We need a removable cover for the opening in the end of a machine bed through which the feed servo is taken out.

Zero is the middle of the opening, seen from outside, with x to the right and y up.

- The opening is 280 x 200 mm, in a flat cast-iron face that can be tapped. The face ends at y = 123.
- A rubber gasket lies between, cut to your outline, 1.5 mm thick and squeezed to 1.25 mm.
- The servo is 180 mm square with its axis at x = 40. Its rear end stays 32 mm behind the face. Its power plug sticks out to the left, as far as x = -77.
- The servo's cable, 14 mm thick, must come out through the cover, sealed.

Oil mist inside, shop air and splashes outside, no pressure. Yearly need: 30.

This cover must press a gasket evenly, let one cable through and come off for the servo. I make it a flat plate of 360 x 230 mm, laser cut from S235 and powder-coated.

Above and below the opening the land is only 15 mm wide, too narrow for an M8 hole and a seal beside it. At the sides it is 40 mm, so the six M8 screws stand there, at x = ±162 and y = -80, 0 and 80. With these alone the long edges would run 324 mm without a screw. Against that I take 6.35 mm plate, which is (6.35 / 3)³ = 9 times as stiff as 3 mm sheet.

By itself that is still too soft. To squeeze solid rubber by a sixth takes about 0.8 N/mm², or 12 N per mm of each 15 mm land. Under both lands' load the plate would bow 5 x 24 x 324⁴ / (384 x 210000 x 4900) = 3.3 mm, and the squeeze is only 0.25 mm. The gasket would stay loose in the middle of both long edges and let oil and splashes through. So each long edge has three M5 screws, in 5.5 mm holes at x = -81, 0 and 81, y = ±108, which leave 5 mm of rubber toward the opening. Over so short a span I count only the 15 mm strip above the land: it bows 5 x 12 x 81⁴ / (384 x 210000 x 320) = 0.1 mm, and the gasket stays squeezed.

The short sides need their middle screws too. Their 40 mm lands push with 32 N per mm each, and over the 160 mm between M8 screws at y = ±80 alone the plate would bow 5 x 64 x 160⁴ / (384 x 210000 x 7700) = 0.34 mm, again more than the squeeze. With the third M8 screw at y = 0 the span is 80 mm, and the 40 mm strip above the land bows 5 x 32 x 80⁴ / (384 x 210000 x 850) = 0.1 mm.

I ask the gasket's designer for the same twelve holes, and the bed's designer for six M5 and six M8 tapped holes to match.

The cable gland sits at x = -122, y = -45, in the free strip between the power plug and the opening's edge. Its M20 x 1.5 thread is tapped straight into the plate. With 6.35 / 1.5 = 4 turns it holds without a nut behind.

CAD program (CadQuery, mm):

```python
"""Bed end cover."""

import cadquery as cq

PLATE = 6.35
CLEAR = {4: 4.5, 5: 5.5, 6: 6.6, 8: 9, 10: 11, 12: 13.5, 16: 17.5, 20: 22, 24: 26}
GASKET_GAP = 1.25
END_COVER_SIZE = (360, 230)
END_COVER_CORNER = 20
END_COVER_SCREWS = 8
END_COVER_SCREW_PLACES = [(x, y) for x in (-162, 162) for y in (-80, 0, 80)]
END_COVER_EDGE_SCREWS = 5  # the land above and below the opening is too narrow for M8
END_COVER_EDGE_SCREW_PLACES = [(x, y) for x in (-81, 0, 81) for y in (-108, 108)]
END_COVER_GLAND = 20
END_COVER_GLAND_PLACE = (-122, -45)

plate = (
    cq.Workplane("XY", origin=(0, 0, GASKET_GAP))
    .rect(*END_COVER_SIZE)
    .extrude(PLATE)
    .edges("|Z")
    .fillet(END_COVER_CORNER)
)

result = (
    plate.faces(">Z")
    .workplane(origin=(0, 0, 0))
    .pushPoints(END_COVER_SCREW_PLACES)
    .hole(CLEAR[END_COVER_SCREWS])
    .faces(">Z")
    .workplane(origin=(0, 0, 0))
    .pushPoints(END_COVER_EDGE_SCREW_PLACES)
    .hole(CLEAR[END_COVER_EDGE_SCREWS])
    .faces(">Z")
    .workplane(origin=(0, 0, 0))
    .pushPoints([END_COVER_GLAND_PLACE])
    .hole(END_COVER_GLAND)
)
```
